Design the front end bracket of an 80 mm servo motor. It locates the motor on the customer's machine, holds the front bearing and passes most of the motor's 86 W of heat into the mounting plate. Distances are behind the mounting face.

Requirements:
- 80 mm square; pilot 70 h7 standing 3 forward; four M6 clearance holes on a 90 mm circle at 45°, with screw heads behind.
- Bearing 47 mm outside and 12 wide, starting at 1.7, free to slide. A wave washer of 46.6 x 39.2 ahead of it needs 2.2 mm and pushes with 90 N.
- A 24 mm shaft collar turns through the middle.
- Frame joint at 11.5, with a 74 mm register.
- Four M4 tie screws come from behind on an 82 mm circle, at 60° and every 90° on seen from the rear. Their tips reach 2.8.
- The potted winding starts at 13.2 inside radius 34.8, and at 14.2 outside radius 35.8, with a slope between.
- 640 N radial on the bearing. 20,000 a year.

Ribs, pockets and ears in one piece at 20,000 a year point to die casting in A380. The pilot, joint, spigot and bearing seat are then turned, from about 0.5 mm of stock.

The seat is 47.01 mm, so the bearing can slide. It runs from 0.5 mm ahead of the mounting face to the joint and holds 9.4 mm of the bearing's width ahead of its lead-in: 640 / (47 x 9.4) = 1.4 MPa. The shaft passage is 25 mm, a gap of 0.5 mm round the collar.

Pockets between radii 27.5 and 34.5 leave a floor 5.5 mm thick, pilot included, and eight 3 mm ribs, which avoids a thick lump round the bearing. The corner ears are 8 mm thick, with recesses behind them for the M6 heads.

The tie screws thread into 8.7 mm of metal, over twice their diameter. A 73.99 mm spigot, 2 mm long, centres the frame. Inside it the casting is cut back to 11.5, clear of the winding.

CAD program (FreeCAD, mm):

```python
"""Front flange."""

import math

import FreeCAD as App
import Part
from FreeCAD import Vector

SIZE = 80
FLAT = 25.5  # half the width of a flat, between two corner recesses
RECESS_CORNER, RECESS_R = 26.7, 5.5  # clears an M6 socket head
FRAME_START = 11.5
TIE_CIRCLE = 82
TIE_ANGLE = 60
COVER_SCREW_ANGLE = 90 - TIE_ANGLE
SPIGOT = 2
FRONT_SPIGOT_PLAY = 0.01
CAST_DRAFT, CORE_DRAFT, STOCK = 1.7, 3, 0.5
LEAD_IN = 0.4
BOLT_CIRCLE, BOLT_HOLE = 90, 6.6
EAR, EAR_R = 8, 5.5
PILOT_D, PILOT_HIGH, PILOT_PLAY = 70, 3, 0.015
PASSAGE_D = 25
FLANGE_POCKET = (27.5, 34.5)  # inner and outer radius
FLANGE_FLOOR, FLANGE_RIB, FLANGE_RIBS = 2.5, 3, 8
FLANGE_RECESS = 35.6  # radius; inside its spigot the flange keeps 2.5 from the end turns
LIGHTENING_D, LIGHTENING_DEEP = 4.5, 8
TIE_SINK = 4.2  # the tie screws' threads are countersunk in the mounting face
FRONT_BEARING = (25, 47, 12, 32, 32.6, 6.35)  # 6005 with two shields, slides against the wave washer
SEAT_FIT = 0.01
WAVE_START = -0.5
FRONT_REGISTER = 74
TIE_SCREW = (4, 0.7, 90, 7, 2.6, 7, 1, 0, 0)
Z_AXIS = Vector(0, 0, 1)


def polar(radius, angle):
    return radius * math.cos(math.radians(angle)), radius * math.sin(math.radians(angle))


def turned(x, y, angle):
    c, s = polar(1, angle)
    return x * c - y * s, x * s + y * c


def slope(angle):
    return math.tan(math.radians(angle))


def fourfold(corner):
    """One corner's (x, y, radius) points, repeated round the square."""
    return [(*turned(x, y, 90 * k), r) for k in range(4) for x, y, r in corner]


def outline(points, inset=0.0):
    """A polygon, with its sides moved in by the inset; a point's third number rounds it."""
    spots = [Vector(p[0], p[1], 0) for p in points]
    count = len(spots)
    corners = []
    for k, point in enumerate(points):
        before = (spots[k] - spots[k - 1]).normalize()
        after = (spots[(k + 1) % count] - spots[k]).normalize()
        left, left_after = Vector(-before.y, before.x, 0), Vector(-after.y, after.x, 0)
        bend, turn = 1 + before.dot(after), before.cross(after).z
        spot = spots[k] + (left + left_after) * (inset / bend)
        if len(point) > 2:
            side = math.copysign(1, turn)
            radius = point[2] - side * inset
            trim = radius * abs(turn) / bend
            start, end = spot - before * trim, spot + after * trim
            centre = start + left * (side * radius)
            middle = centre + (spot - centre).normalize() * radius
            corners.append((start, middle, end))
        else:
            corners.append((spot,))
    edges = []
    for k, corner in enumerate(corners):
        if len(corner) == 3:
            edges.append(Part.Arc(*corner).toShape())
        edges.append(Part.LineSegment(corner[-1], corners[(k + 1) % count][0]).toShape())
    return Part.Wire(edges)


def revolved(points):
    """Half a section, as (radius, z) points, revolved about z."""
    section = outline(points).rotated(Vector(0, 0, 0), Vector(1, 0, 0), 90)
    return Part.Face(section).revolve(Vector(0, 0, 0), Z_AXIS, 360)


def drafted(points, low, high):
    """An outline raised from low to high, with sides that lean in by the casting's draft."""
    bottom = outline(points).translated(Vector(0, 0, low))
    top = outline(points, (high - low) * slope(CAST_DRAFT)).translated(Vector(0, 0, high))
    return Part.makeLoft([bottom, top], True, True)


def body_corners(inset=0.0):
    side, flat, corner = SIZE / 2 - inset, FLAT - inset, RECESS_CORNER - inset
    return fourfold([(side, flat, 0.5), (corner, corner, RECESS_R + inset), (flat, side, 0.5)])


def pocket(z, inset=0.0):
    """The outline of one field between the casting's hub, rim and ribs."""
    inner, outer = FLANGE_POCKET[0] + inset, FLANGE_POCKET[1] - inset
    side, radius = FLANGE_RIB / 2 + inset, 2 - inset
    step = 360 / FLANGE_RIBS
    corners = []
    for arc, way in ((inner, 1), (outer, -1)):
        reach = arc + way * radius
        centre = Vector(math.sqrt(reach**2 - (side + radius) ** 2), side + radius, 0)
        on_arc = centre * (arc / reach)
        on_rib = Vector(centre.x, side, 0)
        middle = centre + (on_arc + on_rib - centre * 2).normalize() * radius
        corners.append((on_arc, middle, on_rib))
    a = [*corners[0], *reversed(corners[1])]
    b = [Vector(*turned(p.x, -p.y, step), 0) for p in a]  # the same corners at the next rib
    curves = [
        Part.Arc(a[0], a[1], a[2]),
        Part.LineSegment(a[2], a[3]),
        Part.Arc(a[3], a[4], a[5]),
        Part.Arc(a[5], Vector(*polar(outer, step / 2), 0), b[5]),
        Part.Arc(b[5], b[4], b[3]),
        Part.LineSegment(b[3], b[2]),
        Part.Arc(b[2], b[1], b[0]),
        Part.Arc(b[0], Vector(*polar(inner, step / 2), 0), a[0]),
    ]
    return Part.Wire([c.toShape() for c in curves]).translated(Vector(0, 0, z))


def pockets():
    """The fields between the casting's hub, rim and ribs, with draft and a rounded floor."""
    inset = (FRAME_START - FLANGE_FLOOR) * slope(CORE_DRAFT)
    field = Part.makeLoft([pocket(FLANGE_FLOOR, inset), pocket(FRAME_START)], True, True)
    field = field.makeFillet(1.2, [e for e in field.Edges if abs(e.CenterOfMass.z - FLANGE_FLOOR) < 0.01])
    return [field.rotated(Vector(0, 0, 0), Z_AXIS, k * 360 / FLANGE_RIBS) for k in range(FLANGE_RIBS)]


def square_pattern(angle):
    return [polar(TIE_CIRCLE / 2, angle + 90 * k) for k in range(4)]


BOLT_SPOTS = [polar(BOLT_CIRCLE / 2, 45 + 90 * k) for k in range(4)]
TIE_SPOTS, COVER_SPOTS = square_pattern(TIE_ANGLE), square_pattern(COVER_SCREW_ANGLE)

PILOT_R, SEAT_R = (PILOT_D - PILOT_PLAY) / 2, (FRONT_BEARING[1] + SEAT_FIT) / 2
FRONT_SPIGOT_R = (FRONT_REGISTER - FRONT_SPIGOT_PLAY) / 2
FLANGE_FACE = [(PILOT_R - LEAD_IN, -PILOT_HIGH), (PILOT_R, LEAD_IN - PILOT_HIGH), (PILOT_R, -0.9), (PILOT_R - 0.2, -0.45), (PILOT_R - 0.2, 0, 0.2)]
FLANGE_JOINT = [(FRONT_SPIGOT_R - LEAD_IN, FRAME_START + SPIGOT), (FRONT_SPIGOT_R, FRAME_START + SPIGOT - LEAD_IN), (FRONT_SPIGOT_R, FRAME_START, 0.2)]
FLANGE_BORE = [(SEAT_R + LEAD_IN, FRAME_START), (SEAT_R, FRAME_START - LEAD_IN), (SEAT_R, WAVE_START, 0.2), (PASSAGE_D / 2, WAVE_START), (PASSAGE_D / 2, -PILOT_HIGH)]

# square plate with the ears, and the body between the corner recesses
plate = drafted(fourfold([(SIZE / 2, SIZE / 2, EAR_R - STOCK * slope(CAST_DRAFT))]), 0, EAR)
body = drafted(body_corners(EAR * slope(CAST_DRAFT)), EAR, FRAME_START)

# round core with the pilot, the spigot and the recess inside the spigot
core_r = FRONT_REGISTER / 2 + 1
core = revolved([
    (0, -PILOT_HIGH),
    *FLANGE_FACE,
    (core_r, 0),
    (core_r, FRAME_START),
    *reversed(FLANGE_JOINT),
    (FLANGE_RECESS, FRAME_START + SPIGOT),
    (FLANGE_RECESS - SPIGOT * slope(CORE_DRAFT), FRAME_START, 0.6),
    (0, FRAME_START),
])
flange = plate.fuse(body).fuse(core).removeSplitter()

flange = flange.cut(revolved([*FLANGE_BORE, (0, -PILOT_HIGH), (0, FRAME_START)]))
flange = flange.cut(pockets())

holes = []
for x, y in BOLT_SPOTS:
    holes.append(Part.makeCylinder(BOLT_HOLE / 2, EAR + 2, Vector(x, y, -1)))
for x, y in COVER_SPOTS:
    holes.append(Part.makeCone(LIGHTENING_D / 2 - 0.55, LIGHTENING_D / 2, LIGHTENING_DEEP + STOCK, Vector(x, y, FRAME_START - LIGHTENING_DEEP)))
for x, y in TIE_SPOTS:
    holes.append(Part.makeCylinder(TIE_SCREW[0] / 2, FRAME_START + 2, Vector(x, y, -1)))  # M4 through
flange = flange.cut(holes)
flange = flange.cut([Part.makeCone(TIE_SINK / 2, 0, TIE_SINK / 2, Vector(x, y, 0)) for x, y in TIE_SPOTS])

result = flange
Part.show(result)
```
